A servo motor's stator is a ring of twelve wound teeth, each a stack of 64 steel sheets. This sheet closes a stack, and its outline is the whole stack's. Datum: shaft axis, y along the tooth. The ring is 54 mm outside and 23.8 mm in the bore, and the field in the air gap is about 1 T, alternating at up to 333 Hz. The sheet below offers two pegs, 1 mm across and 0.25 high, at y 15 and 22.3. The next stack's first sheet is pressed on top in the same die, yet must come away freely. Neighbouring teeth meet 15 degrees to either side, must line up, and are joined along their backs without standing proud. A 1.4 mm peg of an end cap enters at y 25, and a 2.5 mm key reaches in to y 26.35. With twelve per motor, 720,000 are needed yearly.

Two 1 mm holes go right through where the pegs arrive. A 0.25 mm peg fills only half of the 0.5 mm sheet, so nothing reaches the next stack and the two part cleanly. The sheet is M400-50A, stamped in a progressive die.

The tooth is 4 mm wide. It gathers 6.1 mm of the gap at about 1 T, which makes 1.5 T in the steel. The back carries up to 0.58 of that flux through 2.1 mm at the joint, about 1.7 T. The shoe widens to 4.8 mm, which leaves 1.4 mm between teeth in the closed ring; winding is done before closing.

At one joint a round rib of 0.55 mm radius stands out, and at the other a groove of 0.6 mm receives the neighbour's. The outer corners are chamfered by 0.3 mm, so the joining seam lies below the surface. A 1.5 mm hole takes the cap's peg, and a groove 2.6 wide and 0.7 deep takes the key.

The model, in CadQuery:

```python
"""End lamination. Pierced where the others have pegs, it parts one stack from the next."""

import math
import cadquery as cq

TEETH = 12
STATOR_D = 54
STATOR_BORE = 23.8
SHEET_T = 0.5
TOOTH_W = 4
YOKE_Y = 23.8
SHOE_W = 4.8
SHOE_Y = 12.2
NECK_Y = 12.5
ROOT_R = 0.3
RIB_CIRCLE_R = 25.8
RIB_R = 0.55
RIB_PLAY = 0.05
SEAM_CHAMFER = 0.3  # sinks the weld under the core's back
INTERLOCK = (1, 0.25)  # half-sheared pegs: diameter, height
INTERLOCKS = [(0, 15), (0, 22.3)]
PILOT_HOLE_D = 1.5
PILOT_HOLE_AT = (0, 25)
BACK_GROOVE = (2.6, 0.7)  # width, depth
TOOTH_ANGLE = 360 / TEETH
SECTOR_SLOPE = math.tan(math.radians(TOOTH_ANGLE / 2))


def polar(radius, angle):
    return radius * math.cos(math.radians(angle)), radius * math.sin(math.radians(angle))


def lamination_corners():
    """The slot side of a segment, from the shoe's tip to the joint."""
    tip_y = math.sqrt((STATOR_BORE / 2) ** 2 - (SHOE_W / 2) ** 2)
    return [(SHOE_W / 2, tip_y), (SHOE_W / 2, SHOE_Y), (TOOTH_W / 2, NECK_Y), (TOOTH_W / 2, YOKE_Y), (YOKE_Y * SECTOR_SLOPE, YOKE_Y), polar(STATOR_D / 2, 90 - TOOTH_ANGLE / 2)]


def lamination_blank():
    right = lamination_corners()
    left = [(-x, y) for x, y in right]
    width, depth = BACK_GROOVE
    segment = (
        cq.Workplane("XY")
        .moveTo(*left[0])
        .threePointArc((0, STATOR_BORE / 2), right[0])
        .polyline(right[1:], includeCurrent=True)
        .threePointArc((0, STATOR_D / 2), left[-1])
        .polyline(left[-2:0:-1], includeCurrent=True)
        .close()
        .extrude(SHEET_T)
    )
    segment = (
        segment.edges("|Z")
        .filter(lambda e: abs(abs(e.Center().x) - TOOTH_W / 2) < 1e-6)
        .fillet(ROOT_R)
    )
    segment = segment.edges("|Z and (<X or >X)").chamfer(SEAM_CHAMFER)

    rib = (
        cq.Workplane("XY")
        .moveTo(*polar(RIB_CIRCLE_R, 90 + TOOTH_ANGLE / 2))
        .circle(RIB_R)
        .extrude(SHEET_T)
    )
    rib_seat = (
        cq.Workplane("XY")
        .moveTo(*polar(RIB_CIRCLE_R, 90 - TOOTH_ANGLE / 2))
        .circle(RIB_R + RIB_PLAY)
        .extrude(SHEET_T)
    )
    groove = (
        cq.Workplane("XY")
        .center(0, STATOR_D / 2)
        .rect(width, 2 * depth)
        .extrude(SHEET_T)
        .edges("|Z")
        .fillet(ROOT_R)
    )
    pilot_hole = (
        cq.Workplane("XY")
        .moveTo(*PILOT_HOLE_AT)
        .circle(PILOT_HOLE_D / 2)
        .extrude(SHEET_T)
    )
    return segment.union(rib).cut(rib_seat).cut(groove).cut(pilot_hole)


piercings = (
    cq.Workplane("XY")
    .pushPoints(INTERLOCKS)
    .circle(INTERLOCK[0] / 2)
    .extrude(SHEET_T)
)

result = lamination_blank().cut(piercings)
```
